- Inner part of a touch-sensing fingertip: it covers a vibration sensor and carries a pressure array.
- Datum: end of the last joint z = 0, gripping side y = 0, mid-finger x = 0.
- Nail frame: flat face at y 6, 21 mm wide; foot plate 19 mm wide at z 0.6 to 2, y 0 to 6; 2 mm locking holes.
- Sensor: disc 10 mm across, 0.3 mm thick, glued to the nail's face at z 10.3, its twin lead already soldered on.
- Array: three cloth strips, 2.45 × 11 mm, that must feel the front and both flanks. Leave at least 2 mm above them, up to y 0, for the array's other layers and an outer pad.
- Wires: 13 in all, 0.8 mm each, gather here and leave through a slot in the nail, 7 × 1.8 mm, starting at z 2. Two come from the sensor, five from the array above (the middle array) and six from an outer array on the front of the outer pad. Three of those six come down at the sides, between x 5.1 and 6.9 either way, at y 0 to 1.
- Last joint: silicone, bonded at z = 0, with 2 mm pegs at x ±7, y 2.1.
- 10 a year.

Cloth strips lie flat on flat faces, so the core has three facets in place of a round back. The front one is 3.5 mm wide at y 2.7. The two flanks fall away at 35 degrees and are 3.9 mm long, each wider than a 2.45 mm strip. Small bends join them.

This arch runs from z 4.6 to 16 and is 11.6 mm wide, enough to cover the whole disc. It is silicone, poured over the disc and nail, so pressure and vibration reach the sensor with no gap.

Below the arch a foot fills the fingertip's full width, with a 0.6 mm film at the end for the joint. A room 9.4 mm wide is left open in it from z 2 to 4.6, in line with the nail's slot, to gather the wires. Its front 1 mm is 13.8 mm wide, for the outer array's wires at the sides. The twin lead cannot be threaded in later, so it is cast in, in its own channel down the nail's face. Silicone in the nail's two slanting holes locks the foot. It does not lock the arch, which meets the foot only in two necks of about 1.3 mm² each, beside the room. The arch holds by its bond, so the nail's face and the disc must be primed before the pour.

CAD program (FreeCAD, mm):

```python
"""Sensor pad core. The first pour: the foot of the pad, and the arch over the piezo disc that the middle array lies on."""

import math
import FreeCAD as App
import Part
from FreeCAD import Vector

PLAY = 0.3
FINGER_W = 21
FINGER_D = 16
BACK_R = 5
SKIN_T = 1
BONE_W = FINGER_W - 2 * SKIN_T
FILM_T = 0.6  # the film that the joint is bonded to, cast on the primed nail frame and keyed through it
FRONT_KEY_Y = 2.6
PEG_X = 7
PEG_Y = 2.1
PIN_SHOULDER_D = 3
PEGS = [(-PEG_X, PEG_Y), (PEG_X, PEG_Y)]
NAIL_Y = 6
NAIL_PLATE = 2
NAIL_BACK = 15.5
NAIL_R = 8
PAD_R = 2.5
CLOTH_T = 0.3
SHELL_R, BLUNT_Z = 2, 16  # front corner radius at the foot, and height where the tip starts to close
SENSOR_Z, PIEZO_D, PIEZO_T, CERAMIC_D = 10.3, 10, 0.3, 7
OUTER_STRIP_L = 13.5
POCKET_W = OUTER_STRIP_L + PLAY
POCKET_DEPTH = 3 * CLOTH_T
GROOVE_DEPTH = 1
CORE_L = 11.4
ARCH_Y = 2.7
ARCH_FLAT = 3.5
ARCH_R = 1.5
ARCH_ANGLE = 35
ARCH_LEG = 3.9
LEAD_D = 0.8
LEAD_SLOT_H = 1.8
LEAD_ROOM_W = 9.4
TWIN_X, TWIN_Z = 2, 8.2  # the piezo disc's twin lead is soldered on first and cast in
NAIL_KEY_D, NAIL_KEY_X, NAIL_KEY_Y, NAIL_KEY_LEAN = 2, 7, 8.5, 45
CORE_Z = SENSOR_Z - CORE_L / 2


def rounded_section(z, half, front, back, front_r, back_r):
    f, b = (r * (1 - math.sqrt(0.5)) for r in (front_r, back_r))
    front_left, front_right = Vector(-half + front_r, front, z), Vector(half - front_r, front, z)
    right_front, right_back = Vector(half, front + front_r, z), Vector(half, back - back_r, z)
    back_right, back_left = Vector(half - back_r, back, z), Vector(-half + back_r, back, z)
    left_back, left_front = Vector(-half, back - back_r, z), Vector(-half, front + front_r, z)
    outline = [
        Part.LineSegment(front_left, front_right),
        Part.Arc(front_right, Vector(half - f, front + f, z), right_front),
        Part.LineSegment(right_front, right_back),
        Part.Arc(right_back, Vector(half - b, back - b, z), back_right),
        Part.LineSegment(back_right, back_left),
        Part.Arc(back_left, Vector(-half + b, back - b, z), left_back),
        Part.LineSegment(left_back, left_front),
        Part.Arc(left_front, Vector(-half + f, front + f, z), front_left),
    ]
    return Part.Wire([curve.toShape() for curve in outline])


def arch():
    """The arch under the middle array, all down to the nail."""
    def side(way):
        centre = Vector(way * ARCH_FLAT / 2, ARCH_Y + ARCH_R, CORE_Z)
        turns = [App.Rotation(Vector(0, 0, 1), way * ARCH_ANGLE * k / 2) for k in range(3)]
        on_bend = [centre + turn.multVec(Vector(0, -ARCH_R, 0)) for turn in turns]
        return on_bend, on_bend[-1] + turns[-1].multVec(Vector(way * ARCH_LEG, 0, 0))

    left, left_end = side(-1)
    right, right_end = side(1)
    left_nail = Vector(left_end.x, NAIL_Y, CORE_Z)
    right_nail = Vector(right_end.x, NAIL_Y, CORE_Z)
    outline = [
        Part.LineSegment(left_end, left[2]),
        Part.Arc(left[2], left[1], left[0]),
        Part.LineSegment(left[0], right[0]),
        Part.Arc(right[0], right[1], right[2]),
        Part.LineSegment(right[2], right_end),
        Part.LineSegment(right_end, right_nail),
        Part.LineSegment(right_nail, left_nail),
        Part.LineSegment(left_nail, left_end),
    ]
    band = Part.Face(Part.Wire([curve.toShape() for curve in outline]))
    return band.extrude(Vector(0, 0, CORE_L))


def sensing_form():
    """The skin of a sensing tip, up to where it starts to close."""
    foot = rounded_section(0, FINGER_W / 2, -POCKET_DEPTH, FINGER_D, SHELL_R, BACK_R)
    waist = rounded_section(BLUNT_Z, FINGER_W / 2, -POCKET_DEPTH, NAIL_BACK, PAD_R, NAIL_R)
    return Part.makeLoft([foot, waist], True, True)


def nail_keys():
    """Holes through the nail frame that lock the silicone to it."""
    behind_nail = Part.makeBox(2 * FINGER_W, FINGER_D, BLUNT_Z, Vector(-FINGER_W, NAIL_Y, FILM_T))
    keys = []
    for side in (-1, 1):
        key = Part.makeCylinder(NAIL_KEY_D / 2, 2 * NAIL_KEY_Y, Vector(0, 0, -NAIL_KEY_Y))
        key.Placement = App.Placement(Vector(side * NAIL_KEY_X, NAIL_KEY_Y, FILM_T),
                                      App.Rotation(Vector(1, 0, 0), NAIL_KEY_LEAN)) * key.Placement
        keys.append(key.common(behind_nail))
    keys.append(Part.makeCylinder(NAIL_KEY_D / 2, NAIL_PLATE - FILM_T, Vector(0, FRONT_KEY_Y, FILM_T)))
    return keys


def lead_room():
    """Under the arrays: it gathers their leads and takes them to the nail's slot."""
    height = CORE_Z - NAIL_PLATE
    room = Part.makeBox(LEAD_ROOM_W, 2 * NAIL_Y, height, Vector(-LEAD_ROOM_W / 2, -NAIL_Y, NAIL_PLATE))
    groove = Part.makeBox(POCKET_W, 2 * GROOVE_DEPTH, height, Vector(-POCKET_W / 2, -GROOVE_DEPTH, NAIL_PLATE))
    return room.fuse(groove)


def twin_lead():
    """The piezo disc's two wires in their bed of sealant: down the nail's face to the roof of its slot."""
    corner = Vector(TWIN_X - LEAD_D, NAIL_Y - PIEZO_T - LEAD_D, NAIL_PLATE + LEAD_SLOT_H - LEAD_D)
    return Part.makeBox(2 * LEAD_D, NAIL_Y - corner.y, TWIN_Z - corner.z, corner)


def make_piezo_disc():
    centre, inward = Vector(0, NAIL_Y, SENSOR_Z), Vector(0, -1, 0)
    disc = Part.makeCylinder(PIEZO_D / 2, PIEZO_T / 2, centre, inward)
    return disc.fuse(Part.makeCylinder(CERAMIC_D / 2, PIEZO_T, centre, inward))


# The foot of the pad, with room for the nail frame
core = sensing_form().common(Part.makeBox(2 * FINGER_W, 2 * FINGER_D, CORE_Z, Vector(-FINGER_W, 0, 0)))
core = core.cut(Part.makeBox(2 * FINGER_W, 2 * FINGER_D, BLUNT_Z, Vector(-FINGER_W, NAIL_Y, FILM_T)))
core = core.cut(Part.makeBox(BONE_W, 2 * NAIL_Y, NAIL_PLATE - FILM_T, Vector(-BONE_W / 2, -NAIL_Y, FILM_T)))
core = core.multiFuse(nail_keys()).removeSplitter()
for x, y in PEGS:
    core = core.cut(Part.makeCylinder(PIN_SHOULDER_D / 2, FILM_T, Vector(x, y, 0)))

# The arch, and what is cast in or left free under it
core = core.fuse(arch()).removeSplitter()
for hollow in (make_piezo_disc(), lead_room(), twin_lead()):
    core = core.cut(hollow)

result = core.removeSplitter()
Part.show(result)
```
